We need a side wall for the base of a cycle trainer, two per machine, 1,600 a year. It joins the central tube to the front tray and closes the inner side of a cover hood up to 168 mm high.

Datum: floor under the pedal crank, x toward the user, z up.
- Tray top: z 15. Foot bar 25 x 20 crosses on it at x -374.
- Central tube, 3 mm wall: x -230 to 105, z 16 to 66. The wall lies flat on its flank.
- Motor, 88 diameter, at (-325, 78), shifts 3 mm either way for belt tension.
- Cable grommet for a 32 hole at (-258, 62).
- An M5 button screw, head 9.5, must pass at (-389.5, 46).
- The housing's nose has radius 75 about (-327, 95); stay inside it.

Worst load: 700 N upward from the foot bar. Indoor use.

Everything here lies in one plane, so I cut it flat from 3 mm S235 by laser and weld it to tube, tray and foot bar. At the cable hole, 700 N × 116 mm bends a section 144 mm high to under 10 MPa. Strength doesn't set the thickness; I match the tube's 3 mm wall for an even weld.

The motor hole is 96 mm: 88, plus 3 mm of shift and 1 mm of air on each side. The notch for the foot bar is open below, so the cheek drops over the bar. An 11 mm hole lets the screw head through.

The front corner follows the nose at radius 75. From there the top edge falls gently to the user's end, where the wall is only 54 mm high, just above the tube. Webs between the openings stay above 4.5 mm.

CAD program (FreeCAD, mm):

```python
"""Cheek. Drawn flat from the brief's datum: X toward the user, Y up (the brief's z), thickness along Z."""

import math
import FreeCAD as App
import Part
from FreeCAD import Vector

T15 = 1.52
T3 = 3.04
TRAY_Z = 12
FLOOR = TRAY_Z + T3
FRONT_FOOT, FOOT_BAR = (-374, 185), (25, 394, 20)
NOSE, NOSE_R = (-327, 95), 75
CHEEK_END, CHEEK_KNEE, CHEEK_PEAK = (105, 69), (-100, 134), 182.5
CABLE_WAY, CABLE_WAY_D = (-258, 62), 32
BAND_INSET = 3
POST_D = 16
MOTOR = (-325, 78)
MOTOR_D = 88
ADJUST = 3


def chained(turns):
    """Arcs (start, middle, end) and sharp corners, with straight lines from each to the next."""
    edges = []
    for i, (start, middle, end) in enumerate(turns):
        if (end - start).Length > 1e-6:
            edges.append(Part.Arc(start, middle, end).toShape())
        edges.append(Part.LineSegment(end, turns[(i + 1) % len(turns)][0]).toShape())
    return edges


def path(*corners):
    """Edges through corners (x, y), rounded where a radius is given: (x, y, radius)."""
    points, turns = [Vector(c[0], c[1], 0) for c in corners], []
    for i, (corner, p) in enumerate(zip(corners, points)):
        if len(corner) == 2:
            turns.append((p, p, p))
            continue
        a, b = (points[i - 1] - p).normalize(), (points[(i + 1) % len(points)] - p).normalize()
        half = math.acos(a.dot(b)) / 2
        run = corner[2] / math.tan(half)
        turns.append((p + a * run, p + (a + b).normalize() * (corner[2] * (1 / math.sin(half) - 1)), p + b * run))
    return chained(turns)


def outline(*corners):
    return Part.Face(Part.Wire(path(*corners)))


def cheek_outline():
    front = NOSE[0] - NOSE_R
    return outline((front, FLOOR), (CHEEK_END[0], FLOOR, 3), (*CHEEK_END, 6), (*CHEEK_KNEE, 1500), (front, CHEEK_PEAK, NOSE_R))


def foot_bar_notch():
    left, right, top = FRONT_FOOT[0] - FOOT_BAR[0] / 2 - 0.2, FRONT_FOOT[0] + FOOT_BAR[0] / 2 + 0.2, FLOOR + FOOT_BAR[2] + 0.1
    return Part.makeBox(right - left, top, T3, Vector(left, 0, 0))


def make_cheek():
    cheek = cheek_outline().extrude(Vector(0, 0, T3))
    return cheek.cut([
        foot_bar_notch(),
        Part.makeCylinder(MOTOR_D / 2 + ADJUST + 1, T3, Vector(*MOTOR, 0)),
        Part.makeCylinder(CABLE_WAY_D / 2, T3, Vector(*CABLE_WAY, 0)),
        Part.makeCylinder(11 / 2, T3, POSTS[0]),  # lets the M5 button screw through
    ])


def on_band(inset):
    """Places for screws along the housing's edge. This wall needs only the first."""
    return [Vector(NOSE[0] - NOSE_R + inset, 46, 0)]


POSTS = on_band(BAND_INSET + T15 + POST_D / 2)

result = make_cheek()
Part.show(result)
```
